Front half of the housing round a tilting zoom camera. It protects the lens and shades it from the sun.

Datum: middle of the tilt axis; x across, y back, z up.

- The frame inside is 44 mm wide and reaches y −12. Its underside, at z −16.5, has M2.5 threads at x ±11, y −7.
- The lens looks out of a 20 mm opening in a 26 mm barrel, whose front is at y −23.7, z 2.5. Keep a view of 30° to each side clear from the opening's edge.
- The rear half meets it at y 0 and slips a tongue under its top edge.
- Pivots, 10.4 mm across, leave both sides on the axis. A 2.5 mm stop pin leaves the +x side at z −11.
- The fork's arms are at x ±25, its bearings at ±24.7. The deck below is at z −37, and the head tilts 33° down and 93° up.
- A sideways knock of 50 N at y −25, z 0.
- Rain and sun. 30 a year, with no money for moulds.

At 30 a year without a mould, a shell with a conical hood and inner bosses is best printed in nylon powder. PA12 is tough enough for knocks, and black paint keeps off sun and stray light. The wall is 1.6 mm.

The shell is 48 mm wide, which leaves 0.7 mm to the bearings. Its flat face is at y −32. At full down-tilt the lower front edge comes to about z −34, 3 mm above the deck.

The hood is a cone sunk 8 mm into the face, from 33 mm down to 23 mm. Its throat overlaps the barrel's rim, 0.3 mm in front of it. From the opening's edge the view stays clear to about 38°.

Two 8 mm bosses rest on the frame's underside, and their screws are sunk from below. Half-round notches at the joint clear pivots and pin by 0.4 mm, so the shell slides on from the front. The knock, 18 mm ahead of the screws, puts about 41 N fore and aft and 25 N sideways on each. It also acts 16.5 mm above the frame's underside, and so pulls on one of them with about 38 N.

Left open, the 0.3 mm gap at the barrel, the joint and the 0.4 mm round pivots and pin let rain in, and with the head turned up the hood leads water into the first. So barrel rim, joint and notches are sealed with a 1 mm bead of neutral-cure silicone as the shell goes on, right round pivots and pin, on the rear half's side too. The bead has a section of 0.79 mm², and the largest gap, 0.4 mm through the 1.6 mm wall, takes 0.64 mm². It is wiped flush at the sides and kept off the glass and the bearings. To open the head, the bead is cut, and then laid anew. Turned up in rain, the hood holds water on the lens until the head comes level again.

CAD program (build123d, mm):

```python
"""Head front. Hood end, joint and notches are sealed with silicone as it goes on."""

import functools
from build123d import *

TRUNNION_COLLAR = 10.4
TILT_PIN = 2.5
TILT_PIN_R = 11
HEAD_X, HEAD_FACE, HEAD_FACE_ZS, HEAD_R, HEAD_BACK, HEAD_WALL, HEAD_EDGE_R = 24, -32, (-20, 21), 23.5, 33, 1.6, 2.2
LENS_Z, HOOD_D, HOOD_THROAT, HOOD_DEPTH = 2.5, 33, 23, 8
BLOCK_H = 30
CRADLE_FLOOR = 4
CRADLE_Z = LENS_Z - BLOCK_H / 2 - CRADLE_FLOOR
CRADLE_SCREW_Y, SHELL_SCREW_X, SHELL_SEAT = 7, 11, 2.5
CLEAR = {1.6: 1.8, 2.5: 2.9, 3: 3.4, 4: 4.5, 5: 5.5}
LOW = (Align.CENTER, Align.CENTER, Align.MIN)
HIGH = (Align.CENTER, Align.CENTER, Align.MAX)
UP = (0, 0, 1)
DOWN = (0, 0, -1)
LEFT = (1, 0, 0)
ASTERN = (0, 1, 0)


def facing(point, way=UP):
    """The place at a point whose z axis looks that way."""
    return Location(Plane(point, x_dir=ASTERN if way[0] else LEFT, z_dir=way))


SHELL_SCREWS = [(x, y) for y in (-CRADLE_SCREW_Y, CRADLE_SCREW_Y) for x in (-SHELL_SCREW_X, SHELL_SCREW_X)]


@functools.cache
def head_body(wall):
    """The head, so far inside its surface."""
    with BuildPart() as body:
        with BuildSketch(Plane.YZ):
            with BuildLine():
                low, high = (HEAD_FACE, HEAD_FACE_ZS[0]), (HEAD_FACE, HEAD_FACE_ZS[1])
                back = CenterArc((HEAD_BACK - HEAD_R, 0), HEAD_R, -86, 172)
                TangentArc(back @ 1, high, tangent=back % 1)
                TangentArc(back @ 0, low, tangent=-(back % 0))
                Line(low, high)
            make_face()
            if wall:
                offset(amount=-wall, kind=Kind.INTERSECTION)
        extrude(amount=HEAD_X - wall, both=True)
        if not wall:
            fillet([e for f in body.faces().filter_by(Axis.X) for e in f.edges()], HEAD_EDGE_R)
    return body.part


def head_shell(side):
    """The half of the head ahead of (-1) or behind (1) the tilt axis, with its two bosses."""
    spots = [(x, y) for x, y in SHELL_SCREWS if y * side > 0]
    with BuildPart() as shell:
        add(head_body(0))
        add(head_body(HEAD_WALL), mode=Mode.SUBTRACT)
        split(bisect_by=Plane((0, side * 0.05, 0), z_dir=(0, side, 0)), keep=Keep.TOP)
        with Locations(*[(x, y, CRADLE_Z) for x, y in spots]):
            Cylinder(4, HEAD_R + CRADLE_Z - 0.5, align=HIGH)
        with Locations(*[facing((x, y, -HEAD_R - 2), DOWN) for x, y in spots]):
            CounterBoreHole(CLEAR[2.5] / 2, 5.4 / 2, HEAD_R + 2 + CRADLE_Z - SHELL_SEAT, HEAD_R)
        with Locations(Plane.YZ):
            Hole(TRUNNION_COLLAR / 2 + 0.4)
        with Locations(facing((HEAD_X, 0, -TILT_PIN_R), LEFT)):
            Hole(TILT_PIN / 2 + 0.4, 2 * HEAD_WALL)
    return shell.part


hood = facing((0, HEAD_FACE, LENS_Z), ASTERN)
with BuildPart() as shell:
    add(head_shell(-1))
    with Locations(hood * Pos(0, 0, 1)):
        Cone(HOOD_D / 2 + 1, HOOD_THROAT / 2 + HEAD_WALL, HOOD_DEPTH - 1, align=LOW)
    with Locations(hood):
        Cone(HOOD_D / 2, HOOD_THROAT / 2, HOOD_DEPTH, align=LOW, mode=Mode.SUBTRACT)

result = shell.part
```
